Please design the bearing carrier for a mitre gear's shaft in a robot wrist. Each robot has two, so we need 2,000 a year.

Datum is the point where the two gears' axes cross; distances run along the shaft. The gear is 58 mm across up to 35.5 mm. Its hub, 35 mm across, ends at 40 mm, and a 6205 bearing (25 × 52 × 15) sits right behind it. The aluminium housing has a 65 H7 bore and, round it, in a 99 mm recess, a face at 54.5 mm with four M5 threads on radius 43, at 65, 115, 245 and 295°. A peelable 0.5 mm shim, 65 × 78, goes between, to set the gears' backlash.

In one housing two 6 mm oil ways come in from opposite sides, at 0 and 180°. They end 45 mm from the shaft's axis and about 61 mm from the datum, and must stay open. In the same housing the back of a reducer stands 67 mm from the datum, and nothing may touch it.

The teeth push with about 0.75 kN at peak, and thrust can reverse. It runs in oil, up to about 65 °C.

Backlash depends on where the bearing sits, so the carrier has to hold it both ways. The outer ring lies between a shoulder at 55 mm and a circlip in a groove that ends at 40 mm. Alone that isn't enough: the circlip is 2 mm thick and its groove 2.15 mm wide, so if the thrust overcame the light press fit, the ring would shift by 0.15 mm and upset the backlash. So shim rings 42 × 52 to DIN 988 fill that gap, between the ring and the circlip. It is 0.15 mm at nominal sizes, but bearings and circlips vary, so the fitter measures it and picks the thickness to suit. The shims' 42 mm bore clears the gear's 35 mm hub.

I make it from C45. Steel grows with the bearing, so the ring keeps its fit in warm oil, which it would lose in an aluminium carrier. The wall round the bearing is 6.5 mm, and 5 mm under the groove. Pilot and bearing bore are turned in one chucking, so they run true to each other.

The flange is 98 mm across and 9 mm thick, and bears on the shim at 55 mm. The M5 heads are sunk 4 mm, which leaves 5 mm under them. Two flats, 78 mm apart, take the flange back to 39 mm from the axis, so the oil ways that end at 45 stay open. The screws stand clear of the flats.

The model, in CadQuery:

```python
"""Short cartridge."""

import math
import cadquery as cq

LEAD_IN = 0.5
PRESS = 0.011
SLIP = 0.04
CLEAR = {5: 5.5}
CAP_HEAD = {5: (8.5, 4)}  # ISO 4762 head and key


def polar(r, angle, centre=(0, 0)):
    return centre[0] + r * math.cos(math.radians(angle)), centre[1] + r * math.sin(math.radians(angle))


BEARING_OD, BEARING_WIDTH = 52, 15
CIRCLIP_GROOVE, CIRCLIP_SLOT = 55, 2.15  # DIN 471 and DIN 472
CARTRIDGE_D, CARTRIDGE_FLANGE, CARTRIDGE_FLATS, CARTRIDGE_NOSE = 65, 98, 78, 36
SHORT_SEAT = 55
CARTRIDGE_HOLES = tuple(polar(43, a) for a in (65, 115, 245, 295))
GEAR_BACK = 40
SHORT_END = SHORT_SEAT + 9

nose_r = (CARTRIDGE_D - SLIP) / 2
flange_r = CARTRIDGE_FLANGE / 2
seat_r = (BEARING_OD - PRESS) / 2
bore_r = 45 / 2
floor = GEAR_BACK + BEARING_WIDTH

outside = [
    (nose_r - LEAD_IN, CARTRIDGE_NOSE),
    (nose_r, CARTRIDGE_NOSE + LEAD_IN),
    (nose_r, SHORT_SEAT),
    (flange_r, SHORT_SEAT),
    (flange_r, SHORT_END - LEAD_IN),
    (flange_r - LEAD_IN, SHORT_END),
]
# The circlip's groove is 0.15 wider than the circlip: shim rings 42 x 52 to DIN 988, picked at assembly, fill the gap between bearing and circlip
inside = [
    (seat_r + LEAD_IN, CARTRIDGE_NOSE),
    (seat_r, CARTRIDGE_NOSE + LEAD_IN),
    (seat_r, GEAR_BACK - CIRCLIP_SLOT),
    (CIRCLIP_GROOVE / 2, GEAR_BACK - CIRCLIP_SLOT),
    (CIRCLIP_GROOVE / 2, GEAR_BACK),
    (seat_r, GEAR_BACK),
    (seat_r, floor),
    (bore_r, floor),
    (bore_r, SHORT_END - LEAD_IN),
    (bore_r + LEAD_IN, SHORT_END),
]

body = cq.Workplane("XZ").polyline(outside + inside[::-1]).close().revolve(360, (0, 0, 0), (0, 1, 0))

# Flats on both sides of the flange
body = body.intersect(cq.Workplane("XY").box(CARTRIDGE_FLATS, 2 * CARTRIDGE_FLANGE, 4 * SHORT_END))

# Screw holes with sunk heads
result = (
    body.faces(">Z")
    .workplane(origin=(0, 0, SHORT_END))
    .pushPoints(CARTRIDGE_HOLES)
    .cboreHole(CLEAR[5], CAP_HEAD[5][0] + 1, 4)
)
```
